At each end of its stroke an air cylinder must stop 4.9 kg from 0.6 m/s, with up to 343 N of air force still pushing. This part takes the blow, once on each side of the piston: 2,400 a year. Datum: the piston face on which its back lies.

- Piston face 24.5 mm across, in a 25 mm barrel.
- Seat on the axis: 10 mm across and 1.5 mm long, then a lip 1 mm thick, 12 mm across on one side and 13 mm on the other.
- The cover's flat face begins at 15 mm diameter and arrives 4 mm from the datum at the end of the stroke.
- Other metal meets after 2.3 mm more travel.
- Air comes from the middle of the cover and must reach the piston with the part seated.
- Dry or lightly greased, 0 to 60 °C.

The part has ½ x 4.9 x 0.6² = 0.88 J to absorb, plus the work of the air, within 2.3 mm. Polyurethane of 95 Shore A, as a ring 22.5 x 15 mm and 4 mm thick, should give about 1 mm at 2.8 kN; this is an estimate to be tested.

Rubber keeps its volume, so it needs room to bulge. The ring leaves 1.25 mm to the barrel and at least 1 mm to the lips. It stands on the cover's flat face over its whole width, outside the hole.

A 1.5 mm web inside holds it. Its 9.6 mm hole is stretched on the 10 mm seat and sits behind the lip, with no glue. Four grooves, 2 mm wide and 1 mm deep, let air across the seated face.

It is injection moulded. Both sides of the ring taper by 0.25 mm toward the front, and the mould parts at the flat back, so one half of the mould holds the whole form.

The model, in build123d:

```python
"""Bumper. Its back, on z = 0, lies on the piston."""

from build123d import *

BUMPER_D, BUMPER_BORE, BUMPER_T, BUMPER_TAPER = 22.5, 15, 4, 0.25  # the ring bears on the cover's flat face, with room to bulge both ways
BUMPER_HOLE, BUMPER_WEB, BUMPER_R = 9.6, 1.5, 0.4  # the web that holds it is stretched on a 10 mm seat
VENTS, VENT_W, VENT_DEPTH = 4, 2, 1  # let air past the seated ring

r, bore, hole = BUMPER_D / 2, BUMPER_BORE / 2, BUMPER_HOLE / 2
with BuildPart() as bumper:
    with BuildSketch(Plane.XZ) as section:
        with BuildLine():
            Polyline((hole, 0), (r, 0), (r - BUMPER_TAPER, BUMPER_T), (bore + BUMPER_TAPER, BUMPER_T), (bore, BUMPER_WEB), (hole, BUMPER_WEB), close=True)
        make_face()
        fillet([v for v in section.vertices() if v.X > hole + BUMPER_R and v.Y > BUMPER_R], BUMPER_R)
    revolve(axis=Axis.Z)
    with BuildSketch(Plane.XY.offset(BUMPER_T)):
        with PolarLocations((r + bore) / 2, VENTS):
            Rectangle(2 * (r - bore), VENT_W)
    extrude(amount=-VENT_DEPTH, mode=Mode.SUBTRACT)

result = bumper.part
```
